This housing tilts between the cheeks of a robot's wrist and carries the tool flange's drive. Datum: where the tilt axis (y) meets the flange axis (x).

- Tilt reducer, from −y: flange 133 across, seated at y −28; pilot 113 reaching to y 17; M5 on a 123 circle, sixteen holes offered.
- Crown wheel, 129 across, its rim turning between y 18 and 32. Its pinion lies on the flange axis, just under one of those sixteen holes.
- Lid, from +y: pilot 133, from y 35 to 44, pressed in with 0.06 of interference and no screws.
- Flange reducer: face x 78, pilot 52, eight M5 on a 74 circle.
- Zero gauge for the flange axis, from below: one 4 mm pin enters the housing at x 72, 5 deep, the other the tool flange at x 129.
- Oil plug: M12x1.5, headless, 8 long; it seals in its thread.

The cheeks stand at y ±45, and behind the axis the fork leaves 75 mm of radius. The tool puts up to 450 Nm on the tilt axis. The inside is an oil bath; outside there is grinding dust. We build 400 a year.

The fork allows 75 mm of radius and the reducer's flange needs 66.5, so the wall is thin whatever I do. Ductile iron, sand-cast on one core, gives stiffness and an oil-tight skin there.

The barrel is 71 in radius at its ends and 72.5 in the middle, which is its draft. About 4 mm of wall is left round the reducer's recess. Its side faces stand at ±44, 1 mm from each cheek.

From −y the recess steps down to the 113 pilot bore, with a ledge for the M5 screws. I use fifteen and leave out the one over the pinion. At 450 Nm each holds 450/0.0615/15 = 490 N by friction. From +y the lid's seat leads to a 131 mm room for the crown wheel. A round nose, 86 across, reaches forward to the flange reducer's face. All seats are bored from three sides, and a tapped hole below takes an oil plug.

CAD program (FreeCAD, mm):

```python
"""Tilt housing."""

import math
import FreeCAD as App
import Part
from FreeCAD import Vector

STOCK = 3  # machining stock on castings
LEAD = 0.5  # lead-in chamfer
PITCH = {5: 0.8}
PLUG = 12
GAP = 45
BARREL = 71
TILT_NOSE = 43
TILT_FACE = 78
BEND_FLANGE = 133
BEND_BODY = 113
# seats: top, floor, diameter
BEND_RECESS, BEND_SEAT, NOSE_SEAT = (1 - GAP, -28, BEND_FLANGE + 1), (-28, -8, BEND_BODY), (TILT_FACE, 46, 52)
LID_SEAT, CROWN_ROOM, TILT_ROOM = (GAP - 1, 35, 133), (35, 16, 131), 61
MARK, MARK_DEPTH = 4, 5
DIRECTIONS = {
    "X": (Vector(1, 0, 0), Vector(0, 1, 0), Vector(0, 0, 1)),
    "Y": (Vector(0, 1, 0), Vector(1, 0, 0), Vector(0, 0, 1)),
    "Z": (Vector(0, 0, 1), Vector(1, 0, 0), Vector(0, 1, 0)),
}


def circle_of(r, count, start=0):
    angles = [math.radians(start + k * 360 / count) for k in range(count)]
    return [(r * math.cos(a), r * math.sin(a)) for a in angles]


def spot(axis, along, at=(0, 0)):
    a, u, v = DIRECTIONS[axis]
    return a * along + u * at[0] + v * at[1]


def section(points):
    """Points (radius, y) of a profile that is turned about Y."""
    return [Vector(-r, y, 0) for r, y in points]


def turned(edges):
    return Part.Face(Part.Wire(edges)).revolve(Vector(0, 0, 0), Vector(0, 1, 0), 360)


def rod(axis, start, end, d, at=(0, 0)):
    """A cylinder along axis, with its seam in the plane of the first cross direction."""
    base = spot(axis, start, at)
    cylinder = Part.makeCylinder(d / 2, abs(end - start), base, spot(axis, math.copysign(1, end - start)))
    if axis == "X":
        cylinder.rotate(base, Vector(1, 0, 0), 90)
    return cylinder


def drilled(body, axis, top, floor, d, points=((0, 0),)):
    return body.cut([rod(axis, top, floor, d, p) for p in points])


def tapped(body, axis, side, at, points, d, length, grip):
    """side: +1 or -1, the side of the heads; at: the joint face."""
    thread_depth = math.ceil(length - grip + 1.5 * PITCH[d])
    drill_depth = thread_depth + math.ceil(1.5 * PITCH[d] + 0.1)
    body = drilled(body, axis, at, at - side * thread_depth, d, points)
    return drilled(body, axis, at, at - side * drill_depth, round(d - PITCH[d] + 0.001, 1), points)


def tilt_outside():
    side = GAP - 1 + STOCK
    profile = section([(0, -side), (BARREL, -side), (BARREL + 1.5, 0), (BARREL, side), (0, side), (0, -side)])
    barrel = turned(Part.makePolygon(profile).Edges)
    nose = rod("X", 20, TILT_FACE + STOCK + 1, 2 * TILT_NOSE)
    return barrel.fuse(nose).removeSplitter()


def tilt_room():
    recess, seat, crown, lid = BEND_RECESS[2] / 2, BEND_SEAT[2] / 2, CROWN_ROOM[2] / 2, LID_SEAT[2] / 2

    # cast shoulder behind the bend seat, rounded into the wall of the room
    shelf = BEND_BODY / 2 - STOCK
    corner = BEND_SEAT[1] - 2
    slope = 2 / (TILT_ROOM - shelf)
    tilt = math.atan(slope)
    r = 3
    centre = (TILT_ROOM - r, corner + r * math.tan((math.pi / 2 - tilt) / 2))
    start, middle, end = section([
        (centre[0] + r * math.cos(a), centre[1] + r * math.sin(a))
        for a in (tilt - math.pi / 2, (tilt - math.pi / 2) / 2, 0)
    ])

    lower = section([
        (0, BEND_RECESS[0] - 1),
        (recess + LEAD + 1, BEND_RECESS[0] - 1),
        (recess, BEND_RECESS[0] + LEAD),
        (recess, BEND_RECESS[1]),
        (seat + LEAD, BEND_SEAT[0]),
        (seat, BEND_SEAT[0] + LEAD),
        (seat, corner - (TILT_ROOM - seat) * slope),
    ])
    upper = section([
        (TILT_ROOM, CROWN_ROOM[1]),
        (crown, CROWN_ROOM[1]),
        (crown, CROWN_ROOM[0]),
        (lid, LID_SEAT[1]),
        (lid, LID_SEAT[0] - LEAD),
        (lid + LEAD + 1, LID_SEAT[0] + 1),
        (0, LID_SEAT[0] + 1),
    ])
    edges = Part.makePolygon(lower + [start]).Edges
    edges.append(Part.Arc(start, middle, end).toShape())
    edges += Part.makePolygon([end] + upper + [lower[0]]).Edges
    return turned(edges)


# casting, faced on both sides and on the nose
faces = Part.makeBox(TILT_FACE + 100, LID_SEAT[0] - BEND_RECESS[0], 200, Vector(-100, BEND_RECESS[0], -100))
part = tilt_outside().common(faces)
part = part.cut(tilt_room())

# nose seat with its lead-in
top, floor, d = NOSE_SEAT
part = drilled(part, "X", top + 1, floor, d)
part = part.cut(Part.makeCone(d / 2, d / 2 + LEAD + 1, LEAD + 1, Vector(top - LEAD, 0, 0), Vector(1, 0, 0)))

# bend case bolts: the one over the crown pinion is left out
part = tapped(part, "Y", -1, BEND_SEAT[0], circle_of(61.5, 16)[1:], 5, 18, 10)
# turn case bolts
part = tapped(part, "X", 1, TILT_FACE, circle_of(37, 8, 22.5), 5, 35, 28)
# tilt plug
part = drilled(part, "Z", -BARREL - 3, -58, PLUG, [(0, 4)])
# turn zero mark
part = drilled(part, "Z", -TILT_NOSE - 1, -TILT_NOSE + MARK_DEPTH, MARK, [(TILT_FACE - 6, 0)])

result = part.removeSplitter()
Part.show(result)
```
